Needed 600 times a year: the axle on which a sprung wheel fork swings by 2.6° each way, and which also ties the fork's two arms together. From the middle outward on each side, it runs in a plain bush of 20 mm bore from 16.4 to 32.9 mm, then enters an arm whose inner face must sit at 33 mm and whose bore is 16 mm; the arm has a recess from 53 mm to its outer face at 58 mm, in which a steel disc with a central M6 × 20 countersunk screw lies flush and presses the arm inward. At peak pull and steering torque, either bush takes up to 6 kN across the shaft, indoors and in dust.

The shaft has to set the arms' distance as well as carry them, so I give it shoulders. The middle is 19.96 mm in diameter and 66 mm long, and both arms are pulled against its ends. The ends are 15.98 mm, a close sliding fit in the arms.

It is 105 mm long overall, so each end stops 0.5 mm short of the recess floor. If it reached further, the disc would clamp on the shaft and leave the arm loose.

A bush's load of 6,000 N acts about 8.4 mm from the shoulder. With the ends held stiffly in the arms, the 16 mm section sees at most 6,000 × 8.4 / 402 = 125 MPa, under half of yield for plain C45. It is turned from bar, faced and tapped at both ends first. The M6 threads are 17 mm deep, and the screws use about 14.6 mm of them.

The model, in FreeCAD:

```python
"""Pivot shaft."""

import math
import FreeCAD as App
import Part
from FreeCAD import Vector

LEAD = 0.5  # lead-in chamfer
PITCH = {2.5: 0.45, 3: 0.5, 4: 0.7, 5: 0.8, 6: 1, 8: 1.25}  # ISO metric coarse
ARM_IN, ARM_T = 33, 25  # inner face from the wheel's middle; thickness
ARM_OUT = ARM_IN + ARM_T
PIVOT_D = 20
PIVOT_END = 16
PIVOT_CAP_T = 5
PIVOT_THREAD = 17
PIVOT_HALF = ARM_OUT - PIVOT_CAP_T - 0.5
PIVOT_SECTION = [(0, -PIVOT_HALF), (PIVOT_END - 0.02, -PIVOT_HALF, LEAD), (PIVOT_END - 0.02, -ARM_IN), (PIVOT_D - 0.04, -ARM_IN, 0.3), (PIVOT_D - 0.04, ARM_IN, 0.3),
                 (PIVOT_END - 0.02, ARM_IN), (PIVOT_END - 0.02, PIVOT_HALF, LEAD), (0, PIVOT_HALF)]


def upright(section):
    """The half section stood up beside the z axis, ready to revolve; a third number is a chamfer there."""
    corners = [Vector(p[0] / 2, 0, p[1]) for p in section]
    points = []
    for i, p in enumerate(section):
        corner = corners[i]
        if len(p) > 2:
            for neighbour in (corners[i - 1], corners[(i + 1) % len(corners)]):
                direction = (neighbour - corner).normalize()
                points.append(corner + direction * p[2])
        else:
            points.append(corner)
    return Part.Face(Part.makePolygon(points + [points[0]]))


def turned(section):
    return upright(section).revolve(Vector(0, 0, 0), Vector(0, 0, 1), 360)


def point_of(d):
    """Height of a 118 degree drill point."""
    return d / 2 / math.tan(math.radians(59))


def core_of(d):
    """Tap drill."""
    return round(d - PITCH[d] + 0.001, 2 if d < 3 else 1)


def drilled_for(d, deep):
    """Depth of the tap drill under a blind thread."""
    return deep + 2 * PITCH[d]


def tapped(d, deep, mouth=0.3):
    """A blind thread down from z = 0, with its tap drill's hole under it."""
    core, drilled = core_of(d), drilled_for(d, deep)
    return turned([(0, 0), (d + 2 * mouth, 0), (d, -mouth), (d, -deep), (core, -deep), (core, -drilled), (0, -drilled - point_of(core))])


shaft = turned(PIVOT_SECTION)
for side in (-1, 1):
    cutter = tapped(6, PIVOT_THREAD)
    turn = App.Rotation(Vector(1, 0, 0), 180 if side < 0 else 0)
    cutter.Placement = App.Placement(Vector(0, 0, side * PIVOT_HALF), turn)
    shaft = shaft.cut(cutter)

result = shaft
Part.show(result)
```
